A hollow-shaft reducer in a robot's shoulder is driven from the wrong end: its input flange faces into the arm, while the belt pulley sits outside. This part links the two through the shaft.

Take the input flange's face as zero and measure into the shaft. The shaft is 55.5 mm long, bored Ø29 H7. The flange is Ø42 with six M3 threads on Ø35.5. The pulley's Ø29 stem enters from the far end and stops at 50.5 mm; four M3 screws on Ø20 come through it and reach 6 mm further. Outside the flange a fixed guard leaves 4.5 mm of depth and Ø44.5.

It turns at up to 4,600 rpm, carries 3 N m, and takes a belt pull of about 200 N acting 28 mm beyond the pulley joint. We build 1,500 a year.

A solid bar does this job, turned from 6061-T6. It weighs about 90 g, a third of the same piece in steel, which matters on a shaft that starts and stops this fast.

The Ø42 flange is only 2 mm thick. With low button heads on it, 0.85 mm stays free under the guard. The first 8 mm of the bar fit the bore, 0.03 mm under size, and centre it. The rest is relieved to Ø28, so it slides in easily.

The bar ends at 50.5 mm, where the pulley's stem seats on it. The stem is centred by the last 5 mm of the same bore, so hub and pulley run true to each other.

The belt pull bends the joint with 200 × 0.028 = 5.6 N m. Four M3 screws at 2 kN each clamp a solid Ø28 face, which starts to open only at 8,000 × 0.0035 = 28 N m.

The part in build123d (millimetres):

```python
"""J2 input hub. z = 0 is the input flange's face; the shaft lies below it, so depths into the shaft are negative."""

from math import cos, radians, sin, tan
from typing import NamedTuple
from build123d import *

REAR = (1, 0, 0)
UP = (0, 1, 0)
NEAR = (0, 0, 1)
FAR = (0, 0, -1)
LEAD = 0.5  # lead-in chamfer
PLAY = 0.03  # off a pilot's diameter
PITCH = {3: 0.5, 4: 0.7, 5: 0.8, 6: 1, 8: 1.25, 10: 1.5}
TAP_DRILL = {3: 2.5, 4: 3.3, 5: 4.2, 6: 5, 8: 6.8, 10: 8.5}
CLEARANCE = {3: 3.4, 4: 4.5, 5: 5.5, 6: 6.6, 8: 9, 10: 11}
COUNTERBORE = {3: 6.2, 4: 8, 5: 9.5, 6: 11, 8: 15}


class Screws(NamedTuple):
    """A pattern of screws on a joint face; grip is the thickness under the heads."""
    points: list
    d: int
    length: int
    grip: float
    standard: str = "ISO4762"
    lock: str = "thread lock"


class Reducer(NamedTuple):
    """A hollow-shaft strain wave unit. Its depth and height are measured from the seat of its housing's flange, not from this part's z = 0."""
    size: int
    flange_d: float
    body_d: float
    depth: float
    height: float
    length: float
    bore: float
    shaft_d: float
    output_d: float
    input_d: float
    input_circle: float
    flange_screws: Screws
    output_screws: Screws


def at(x, y, z, normal=NEAR, turn=0):
    """A work plane; its x lies along X, or along Y where it looks along X."""
    along = Vector(UP) if abs(normal[0]) == 1 else Vector(REAR)
    return Plane((x, y, z), along.rotate(Axis((0, 0, 0), normal), turn), normal)


def level(z, normal=NEAR):
    return at(0, 0, z, normal)


def polar(r, angle, about=(0, 0)):
    return about[0] + r * cos(radians(angle)), about[1] + r * sin(radians(angle))


def circle_of(d, count, start=0):
    return [polar(d / 2, start + 360 * k / count) for k in range(count)]


SIZE_25 = Reducer(25, 115, 90, 27.5, 21, 55.5, 29, 35, 76, 42, 35.5, Screws(circle_of(102, 12), 4, 16, 9), Screws(circle_of(57, 12), 4, 16, 10.6))
PULLEY_SUNK, PULLEY_LENGTH = 5, 33  # the pulley's stem reaches into the hollow shaft, where it meets the input hub
HUB_FLANGE = 2


def spun(profile, on=Plane.XY):
    """A profile (r, z) revolved about the plane's normal."""
    return on.location * Solid.revolve(Face(Wire.make_polygon([(r, 0, z) for r, z in profile])), 360, Axis.Z)


def each(face, points):
    return [Plane(face.location * Pos(x, y)) for x, y in points]


def cut(face, points, profile):
    add([spun(profile, place) for place in each(face, points)], mode=Mode.SUBTRACT)


def point_of(d):
    return d / 2 * tan(radians(20))


def drill(face, points, d, depth):
    cut(face, points, [(0, 2), (d / 2, 2), (d / 2, -depth), (0, -depth - point_of(d))])


def tap(face, points, d, depth):
    core, drilled = TAP_DRILL[d], depth + 2 * PITCH[d]
    cut(face, points, [(0, 2), (d / 2, 2), (d / 2, -depth), (core / 2, -depth), (core / 2, -drilled), (0, -drilled - point_of(core))])


def spot_face(face, points, d, height):
    """A flat seat on the face, cleared to height above it."""
    cut(face, points, [(0, 0), (d / 2, 0), (d / 2, height), (0, height)])


def tap_for(face, screws, through=0):
    """The tapped holes of a screw pattern: blind, or through a wall that thick."""
    tap(face, screws.points, screws.d, (through or screws.length - screws.grip) + 2 * PITCH[screws.d])


def clear_for(face, screws, sunk=0):
    """The clearance holes of a screw pattern whose heads bear on the face, counterbored where they are sunk."""
    if sunk:
        spot_face(face, screws.points, COUNTERBORE[screws.d], sunk)
    drill(face, screws.points, CLEARANCE[screws.d], screws.grip + 0.5)


def section(start, outside, inside=()):
    """The half section (r, z) of a turned piece, its outer corners chamfered. Steps are (diameter, up to z)."""
    def corners(steps):
        levels = [start, *(z for _, z in steps)]
        return [Vector(d / 2, z) for k, (d, _) in enumerate(steps) for z in levels[k:k + 2]]

    points, broken = corners(outside) + corners(inside or [(0, outside[-1][1])])[::-1], []
    for k, point in enumerate(points):
        a, b = point - points[k - 1], points[(k + 1) % len(points)] - point
        edge = round(min(LEAD, 0.3 * a.length, 0.3 * b.length), 1)
        broken += [point - a.normalized() * edge, point + b.normalized() * edge] if edge and point.X and a.cross(b).Z > 0 else [point]
    return [(point.X, point.Y) for point in broken]


def turn(start, outside, inside=()):
    revolve(Face(Wire.make_polygon([(r, 0, z) for r, z in section(start, outside, inside)])), Axis.Z)


def input_screws(reducer, grip):
    return Screws(circle_of(reducer.input_circle, 6), 3, grip + 4, grip, "ISO7380")


def stem_screws(reducer):
    return Screws(circle_of(reducer.bore - 9, 4), 3, 35, PULLEY_LENGTH - 4)


reducer = SIZE_25

tip = PULLEY_SUNK - reducer.length
with BuildPart() as hub:
    turn(tip, [(reducer.bore - 1, -8), (reducer.bore - PLAY, 0), (reducer.input_d, HUB_FLANGE)])
    clear_for(level(HUB_FLANGE), input_screws(reducer, HUB_FLANGE))
    tap_for(level(tip, FAR), stem_screws(reducer))

result = hub.part
```
